Drive wheel for a light indoor robot; a separate silicone tyre goes on it. Datum: the gearbox face on the shaft's axis, measured outward, mm.

- **Shaft:** 3 in diameter, 2.5 over its flat, which starts at 0.8; the shaft ends at 9.27. A 3.9 bush round it stands out to 0.6.
- **Tyre:** 90 x 10, its middle plane at 7.7. Inside it has a groove for 86.5 diameter, 6.5 wide, between lips that seat on 80. It is moulded 1% small and stretched on.

The wheel carries 2 N in normal use and turns with up to 0.06 N m. Students also drop and lean on the robot. It must go on and off by hand, with about 50 N, and without a screw.

Yearly quantity: 6,000.

The tyre's double seat and the shaft's flat make this a moulding, in ABS, parted at the middle of the rim.

Wall thickness drives the shape. The crown under the tyre is a 1.6 wall on a 2 mm web, not a solid ring. The six spokes are 6.6 wide and 4.8 thick, slotted down the middle into legs of about 2.2. The hub's inner face is cored out round a 6.6 boss. Thick lumps would sink and pull the rim out of round. So the slots run on to a radius of 37, which leaves 3 up to the rim's outer face; if they stopped at 34, each spoke's end would be solid for 6, 6.6 wide and 4.8 thick. The blend at the spoke's end is 0.7, as only 0.8 is free between the slot's rounded edge and the rim.

The D-bore is 0.05 larger than the shaft, and its flat carries the torque. Three crush ribs at the outer end, 0.05 tight, hold the wheel on; the shaft enters them by 3.2. Their 50 N grip is to be tested, also after several removals.

The boss ends 0.3 from the gearbox bush. The hub also has six 3 mm holes.

CAD program (CadQuery, mm):

```python
"""Wheel: z = 0 is its middle plane, 7.7 out from the gearbox face, and +z points outward."""

from math import cos, hypot, radians, sin, sqrt
import cadquery as cq

WHEEL_W = 10
RIM_D, RIM_BORE, CROWN_D, CROWN_W = 80, 76.6, 86.5, 6.5
RIM_WALL, RIM_WEB = 1.6, 2  # the crown stands on a web, for even walls
SPOKES = 6
SPOKE_W = 6.6
SPOKE_T = 4.8
SPOKE_SLOT = (15.5, 37, 2.3)  # from, to, width; ends close to the rim, to leave no thick lump there
SPOKE_EDGE, SPOKE_BLEND = 0.5, 0.7  # radii of a spoke's edges, and all round its end at the rim, where both must fit beside the slot
HUB_D, BOSS_D, BOSS_END = 13.6, 6.6, 6.8
HUB_HOLE, HUB_PAIR, HUB_RING = 3, 12.7, 19.05  # clearance for 4-40 screws
HUB_POCKET = (25, 4.4)      # coring of the hub's inner face
DRAFT = 1
SHAFT_D = 3
SHAFT_FLAT = 2.5
SHAFT_PLAY = 0.05
RIB_R, RIB_BITE, RIB_L = 0.2, 0.05, 4  # crush ribs at the outer end of the wheel's bore: about 50 N on or off


def outline(corners):
    """A face through corners (x, y) or (x, y, radius)."""
    face = cq.Sketch().polygon([c[:2] for c in corners + corners[:1]])
    for x, y, radius in (c for c in corners if len(c) == 3):
        face = face.reset().vertices(cq.selectors.NearestToPointSelector((x, y, 0))).fillet(radius)
    return face.reset()


def rounded_rect(length, width, radius):
    return cq.Sketch().rect(length, width).vertices().fillet(radius).reset()


def turned(body, angle):
    return body.rotate((0, 0, 0), (0, 0, 1), angle)


def d_bore():
    """A slip fit on the 3 mm D-shaft, whose flat carries the torque."""
    radius = (SHAFT_D + SHAFT_PLAY) / 2
    flat = SHAFT_FLAT - SHAFT_D / 2 + SHAFT_PLAY / 2
    half = sqrt(radius**2 - flat**2)
    return cq.Workplane("XY").moveTo(-half, flat).threePointArc((0, -radius), (half, flat)).close()


def wheel_window():
    """The opening between two spokes, about the x axis."""
    angle = radians(180 / SPOKES)
    apex = SPOKE_W / 2 / sin(angle)
    far_x, far_y = RIM_D * cos(angle), RIM_D * sin(angle)
    return outline([(apex, 0, 1.5), (apex + far_x, -far_y), (apex + far_x, far_y)])


lean = WHEEL_W / 2 * sin(radians(DRAFT))
bore, rim, crown = RIM_BORE / 2, RIM_D / 2, CROWN_D / 2

# the outer half of the spokes; the openings widen towards the face
start, end, width = SPOKE_SLOT
window = cq.Workplane("XY").placeSketch(wheel_window()).extrude(SPOKE_T / 2, taper=-DRAFT)
slot = (
    cq.Workplane("XY", origin=((start + end) / 2, 0, 0))
    .placeSketch(rounded_rect(end - start, width, 0.9))
    .extrude(SPOKE_T / 2, taper=-DRAFT)
)
wheel = cq.Workplane("XY").circle(rim - 0.5).extrude(SPOKE_T / 2)
for i in range(SPOKES):
    wheel = wheel.cut(turned(window, (i + 0.5) * 360 / SPOKES)).cut(turned(slot, i * 360 / SPOKES))
wheel = (
    wheel.faces(">Z").edges()
    .filter(lambda e: e.positionAt(0.5).Length < bore)
    .fillet(SPOKE_EDGE)
)

# the rim and its crown
profile = outline([(bore, 0), (crown, 0), (crown - lean, CROWN_W / 2, 0.5), (crown - RIM_WALL + lean, CROWN_W / 2), (crown - RIM_WALL, RIM_WEB / 2, 0.6),
                   (rim + lean, RIM_WEB / 2, 0.6), (rim, WHEEL_W / 2), (bore + lean, WHEEL_W / 2, 0.5)])
wheel = wheel.union(cq.Workplane("XZ").placeSketch(profile).revolve(360, (0, 0, 0), (0, 1, 0)))


def at_spoke_end(edge):
    """Whether an edge is where a spoke meets the rim's bore."""
    p = edge.positionAt(0.5)
    return abs(hypot(p.x, p.y) - bore) < lean and 0.1 < p.z < SPOKE_T / 2 + 0.1


wheel = wheel.edges().filter(at_spoke_end).fillet(SPOKE_BLEND)
wheel = wheel.mirror("XY", union=True)

# the hub
inner_face = (0, 0, -SPOKE_T / 2)
pocket = (
    cq.Workplane("XY", origin=inner_face)
    .placeSketch(rounded_rect(*HUB_POCKET, 1))
    .extrude(SPOKE_T / 2, taper=DRAFT)
)
wheel = wheel.cut(cq.Workplane("XY", origin=inner_face).circle(HUB_D / 2 - 1.4).extrude(SPOKE_T / 2, taper=DRAFT))
for i in range(SPOKES // 2):
    wheel = wheel.cut(turned(pocket, i * 360 / SPOKES))
wheel = wheel.union(cq.Workplane("YX").circle(BOSS_D / 2).extrude(BOSS_END, taper=DRAFT))

screws = [(HUB_PAIR / 2, 0), (-HUB_PAIR / 2, 0)]
screws += [(HUB_RING / 2 * cos(radians(a)), HUB_RING / 2 * sin(radians(a))) for a in (60, 120, 240, 300)]
wheel = wheel.cut(cq.Workplane("XY").pushPoints(screws).circle(HUB_HOLE / 2).extrude(WHEEL_W, both=True))
wheel = wheel.cut(d_bore().extrude(WHEEL_W, both=True))

# the ribs alone grip the shaft
wheel = wheel.union(
    cq.Workplane("XY", origin=(0, 0, SPOKE_T / 2))
    .polarArray(SHAFT_D / 2 - RIB_BITE + RIB_R, 30, 360, 3)
    .circle(RIB_R)
    .extrude(-RIB_L)
)
wheel = wheel.cut(
    cq.Workplane(obj=cq.Solid.makeCone(SHAFT_D / 2 + 0.4, 0.9, 1, cq.Vector(0, 0, -BOSS_END), cq.Vector(0, 0, 1)))
)

result = wheel
```
